Design the left bracket that holds the camera in the nose of a 246 g quadcopter. Datum in mm: x forward, y left from the centre line, z up from the craft's lowest point.

- The camera's side face is at y = 10. Its lower M2 screw, at x 51.5, z 15.2, is the tilt axis. The upper one is 16 away and must swing from 15 to 35 degrees behind vertical, and stop there.
- Each screw passes through a soft damper that fills the 2 mm beside the camera. The damper's groove has a 3.2 core and takes a 1.3 wall; its outer lip is 4.4 across. The screw's head, 3.5 across, ends at y = 15.3.
- Roof underside at z 34.5, with M2 screws at x 37.5 and 51.5, y 14.
- Floor at z 7, with an M2 screw at x 60.3, y 14.7.
- Propeller tips pass at y = 21.7.
- Flight load is 0.5 N, but nose landings hit this part first.
- Used outdoors. 2,000 a year.

Nose landings rule the material, not the 0.5 N of flight. The part also needs M2 threads close to its faces, so I mill it from 7075 and anodise it against wet grass.

The side is 4 mm thick, from y = 12 to 16, which leaves 1 mm of metal each side of the roof threads. The foot grows to 5 mm, because its screw sits further out. Threads are 4.2 mm deep.

At the dampers I sink recesses from outside, 4.8 mm wide, down to a 1.3 mm web that fits the groove. The screw heads then lie 0.7 mm below the outer face, where the ground can't catch them. The lower damper has a round hole. The upper one has a 3.2 mm slot on a 16 mm radius, and the slot's ends are the tilt stops, so no other piece is needed.

Two windows save weight, and the exposed front edges are bevelled at 45 degrees.

The model, in FreeCAD:

```python
"""Left cage."""

import math
import FreeCAD as App
import Part
from FreeCAD import Vector

M2 = 2
CHIN_Z = 3.5
CHIN_T = 2
BOTTOM_T = 1.5
ARM_T = 3.5
MIDDLE_T = 2
POST_H = 22
BOTTOM_Z = CHIN_Z + CHIN_T
ARM_Z = BOTTOM_Z + BOTTOM_T
MIDDLE_Z = ARM_Z + ARM_T
DECK_Z = MIDDLE_Z + MIDDLE_T
TOP_Z = DECK_Z + POST_H
CAGE_SCREWS, CHIN_SCREW = [(37.5, 14), (51.5, 14)], (60.3, 14.7)
CAGE_Y, CAGE_T, CAGE_FOOT_T, CAGE_WEB, CAGE_THREAD = 12, 4, 5, 1.3, 4.2
CAGE_OUTLINE = [(35.2, TOP_Z), (35.2, 29.8, 1.5), (41, 25.2, 4), (45.3, 23.3, 5), (48, 19.3, 5), (48, 11.5, 3), (56, 11.5, 1.2), (56.6, ARM_Z), (64.4, ARM_Z),
                (68.7, 14.4, 1.5), (55, TOP_Z)]
CAGE_FOOT = [(56.2, 10.6), (55.5, 5), (69, 5), (69, 13.6)]
CAGE_BEVELS = [((54, TOP_Z), (66.2, 14.5)), ((66.2, 17), (65, ARM_Z))]  # where the 45 degree bevels leave the outer face
CAGE_WINDOW = [(49.6, 24.2, 2.6), (52.6, 30, 3), (57, 26, 4), (61, 19.8, 2.2), (56.6, 17, 2.2), (54.4, 21.6, 3)]
CAGE_EYE = [(58.2, 13.1, 0.55), (63.6, 14.2, 0.55), (62, 18, 0.55)]
PIVOT, TILT, TILT_MIN, TILT_MAX = (51.5, 15.2), 25, 15, 35
DAMPER_NECK = 3.2
DAMPER_RECESS = 4.8
CAMERA_PITCH = 16


def outline(corners, thickness):
    """A polygon plate from CAGE_Y towards +y; a corner's third number is its radius."""
    points = [Vector(corner[0], CAGE_Y, corner[1]) for corner in corners]
    starts, ends, arcs = [], [], []
    for i, corner in enumerate(corners):
        point = points[i]
        if len(corner) < 3:
            starts.append(point)
            ends.append(point)
            arcs.append(None)
            continue
        radius = corner[2]
        back = (points[i - 1] - point).normalize()
        ahead = (points[(i + 1) % len(points)] - point).normalize()
        half = back.getAngle(ahead) / 2
        trim = radius / math.tan(half)
        start, end = point + back * trim, point + ahead * trim
        middle = point + (back + ahead).normalize() * (radius / math.sin(half) - radius)
        starts.append(start)
        ends.append(end)
        arcs.append(Part.Arc(start, middle, end).toShape())
    edges = []
    for i, arc in enumerate(arcs):
        edges.append(Part.LineSegment(ends[i - 1], starts[i]).toShape())
        if arc:
            edges.append(arc)
    return Part.Face(Part.Wire(edges)).extrude(Vector(0, thickness, 0))


def polar(radius, angle):
    return Vector(radius * math.cos(math.radians(angle)), 0, radius * math.sin(math.radians(angle)))


def tilt_slot(width, y):
    """The upper damper's way about the lower one."""
    pivot = Vector(PIVOT[0], y, PIVOT[1])
    low, middle, high = [90 + a for a in (TILT_MIN, TILT, TILT_MAX)]
    inner, outer = CAMERA_PITCH - width / 2, CAMERA_PITCH + width / 2
    inner_low, inner_high = pivot + polar(inner, low), pivot + polar(inner, high)
    outer_low, outer_high = pivot + polar(outer, low), pivot + polar(outer, high)
    low_tip = pivot + polar(CAMERA_PITCH, low) + polar(width / 2, low - 90)
    high_tip = pivot + polar(CAMERA_PITCH, high) + polar(width / 2, high + 90)
    wire = Part.Wire([
        Part.Arc(outer_low, pivot + polar(outer, middle), outer_high).toShape(),
        Part.Arc(outer_high, high_tip, inner_high).toShape(),
        Part.Arc(inner_high, pivot + polar(inner, middle), inner_low).toShape(),
        Part.Arc(inner_low, low_tip, outer_low).toShape(),
    ])
    return Part.Face(wire).extrude(Vector(0, CAGE_T, 0))


def pivot_hole(width, y):
    return Part.makeCylinder(width / 2, CAGE_T, Vector(PIVOT[0], y, PIVOT[1]), Vector(0, 1, 0))


cage = outline(CAGE_OUTLINE, CAGE_T)
for opening in (outline(CAGE_WINDOW, CAGE_T), outline(CAGE_EYE, CAGE_T),
                tilt_slot(DAMPER_NECK, CAGE_Y), pivot_hole(DAMPER_NECK, CAGE_Y)):
    cage = cage.cut(opening)

foot = outline(CAGE_OUTLINE, CAGE_FOOT_T).common(outline(CAGE_FOOT, CAGE_FOOT_T))
cage = cage.fuse(foot).removeSplitter()

cage = cage.cut(tilt_slot(DAMPER_RECESS, CAGE_Y + CAGE_WEB))
cage = cage.cut(pivot_hole(DAMPER_RECESS, CAGE_Y + CAGE_WEB))

for (x0, z0), (x1, z1) in CAGE_BEVELS:
    outward = Vector(z0 - z1, 0, x1 - x0).normalize()
    place = App.Placement(Vector(x0, CAGE_Y + CAGE_T, z0), App.Rotation(Vector(0, 0, 1), outward + Vector(0, 1, 0)))
    waste = Part.makeBox(200, 200, 100, Vector(-100, -100, 0))
    cage = cage.cut(waste.transformed(place.toMatrix()))

for x, y, z in [(x, y, TOP_Z - CAGE_THREAD) for x, y in CAGE_SCREWS] + [(*CHIN_SCREW, ARM_Z)]:
    cage = cage.cut(Part.makeCylinder(M2 / 2, CAGE_THREAD, Vector(x, y, z)))

result = cage.removeSplitter()
Part.show(result)
```
